- Drives the belt of a robot's lift. A motor turns it by a first belt at one end. 150 a year.
- Positions from the lift belt's middle, along the shaft.
- Bearings 12 x 24 x 6, at 32 to 38 on either side, in walls with 21 mm holes.
- Lift pulley: bore 14, keyway 5, 54 long, in the middle. It already lies between the walls when the shaft goes in from the back.
- First belt's pulley: bore 12, keyway 4, from 54 to 76 behind.
- Torque 8.6 N m at the peak. The lift belt pulls sideways with about 900 N, the first belt with about 330 N.
- Cold, with dew.

The order of assembly shapes it: the shaft must slip through a 21 mm hole and the waiting pulley, and get its bearings afterwards. So it is thickest in the middle and steps down once to each side: 14 mm from -32 to 32, and 12.01 beyond. The steps are the bearings' shoulders. It ends flush with the front bearing, and 76 mm behind the middle, flush with the pulley there.

The overhung pulley decides the strength: 330 N x 30 mm = 9.9 N m at the rear bearing, 58 MPa in the 12 mm section. With the twist that is about 73 MPa, of some 240 for stainless 303, which also stands the dew without plating.

It is turned on the tailstock and ground at its seats. Two round-ended keyseats are milled, 5 x 30 in the middle and 4 x 20 behind, both clear of the bearing seats. With its key in place the middle still passes the hole.

The model, in build123d:

```python
"""Lift shaft. Along z; z = 0 is the middle of the belt."""

from build123d import *

LEAD_IN = 0.4  # chamfer where none is given; this shaft's are 0.3
SEAT_GRIP = 0.01  # bearing seats: k5 on shafts, N7 in bores
PULLEY_BORE = 14
LIFT_BEARING, LIFT_SHOULDER, LIFT_SHAFT_END = (12, 24, 6), 32, 76  # 6901
LIFT_KEYS = [(5, 30, 0, PULLEY_BORE), (4, 20, 65, LIFT_BEARING[0])]
CUT = Mode.SUBTRACT


def at_x(x):
    return Plane.YZ.offset(x)


def turned(section, lead_in=LEAD_IN, mode=Mode.ADD):
    """Revolves (diameter, z) corners about z, with a chamfer on each outer corner that has room for one."""
    points = [Vector(d / 2, z) for d, z in section]
    sense = sum(a.cross(b).Z for a, b in zip(points, points[1:] + points[:1]))
    corners = []
    for a, p, b in zip(points[-1:] + points, points, points[1:] + points[:1]):
        square = abs((p - a).dot(b - p)) < 1e-6 and (p - a).cross(b - p).Z * sense > 0
        if lead_in and square and p.X > 0 and min((p - a).length, (b - p).length) > 2.4 * lead_in:
            corners += [p + (a - p).normalized() * lead_in, p + (b - p).normalized() * lead_in]
        else:
            corners.append(p)
    revolve(Face(Wire.make_polygon([(c.X, 0, c.Y) for c in corners])), Axis.Z, mode=mode)


def keyseat(width, length, z, d):
    with BuildSketch(at_x(d / 2 - 0.6 * width)) as seat:
        with Locations((0, z)):
            SlotOverall(length, width, rotation=90)
    extrude(seat.sketch, width, mode=CUT)


seat, hub, front = LIFT_BEARING[0] + SEAT_GRIP, PULLEY_BORE, -LIFT_SHOULDER - LIFT_BEARING[2]
with BuildPart() as part:
    turned([(0, front), (seat, front), (seat, -LIFT_SHOULDER), (hub, -LIFT_SHOULDER), (hub, LIFT_SHOULDER), (seat, LIFT_SHOULDER), (seat, LIFT_SHAFT_END), (0, LIFT_SHAFT_END)], 0.3)
    for key in LIFT_KEYS:
        keyseat(*key)

result = part.part
```
